- Tread of a free-rolling rear wheel on a barn robot. The wheel's turns also measure distance, so its radius must stay constant.
- Rim: cast iron, 354 mm diameter, 55 mm wide, smooth, with 1 mm chamfers.
- The axle is 185 mm above the floor.
- A brace of the hood stands 7.5 mm outside the rim's outer face.
- Load: 1.1 kN, at 4 m/min for 16 hours a day, with some sideways scrub in turns.
- Floor: wet concrete slats with slots up to 40 mm wide, which may run along the wheel's path.
- Slurry, ammonia, hosing.
- 800 a year.

Rim and axle height leave 8 mm for the tread. That suits the measuring job: a thin solid band hardly changes its radius under 1.1 kN.

A band this thin would creep round a smooth rim or be scrubbed off it in turns. So it is natural rubber, vulcanised onto the wheel in the mould. It also wraps the rim's 1 mm chamfers, so that the bond's edge is not exposed at the corner.

The tread uses the rim's full 55 mm. With 4 mm radii on its edges, 47 mm runs flat, so it still bridges a 40 mm slot that lies along its path, with 3.5 mm on each side. That narrow support is the case to test for wear.

The surface is plain: the wheel drives nothing, and lugs would hold slurry.

The model, in build123d:

```python
"""Rear tyre. z is the wheel's axis and runs outward from the wall that carries the axle; the rim's faces lie at z = 28 and 83."""

from build123d import *

UP = (0, 0, 1)
REAR_R = 185
TREAD_T = 8
RIM_Z = (28, 83)
RIM_R = REAR_R - TREAD_T


def outline(corners, inset=0.0):
    """A flat face through the corners, drawn in all round by inset."""
    if sum(a[0] * b[1] - a[1] * b[0] for a, b in zip(corners, corners[1:] + corners[:1])) < 0:
        corners = corners[::-1]
    points = [Vector(c[0], c[1]) for c in corners]
    inward = [Vector(UP).cross(b - a).normalized() for a, b in zip(points, points[1:] + points[:1])]
    points = [p + (inward[k - 1] + inward[k]) * (inset / (1 + inward[k - 1].dot(inward[k]))) for k, p in enumerate(points)]
    face = Face(Wire.make_polygon(points))
    for point, corner in zip(points, corners):
        if len(corner) > 2 and corner[2]:
            vertex = [face.vertices().sort_by_distance(point)[0]]
            face = face.fillet_2d(corner[2] - inset, vertex) if corner[2] > 0 else face.chamfer_2d(-corner[2], -corner[2], vertex)
    return face


def section(profile):
    """The half section of a turned piece, to be revolved about z."""
    return Plane.XZ * outline(profile)


TYRE_PROFILE = [(RIM_R - 1, RIM_Z[0]), (REAR_R, RIM_Z[0], 4), (REAR_R, RIM_Z[1], 4), (RIM_R - 1, RIM_Z[1]), (RIM_R, RIM_Z[1] - 1), (RIM_R, RIM_Z[0] + 1)]
profile = TYRE_PROFILE

with BuildPart() as part:
    revolve(section(profile), Axis.Z)

result = part.part
```
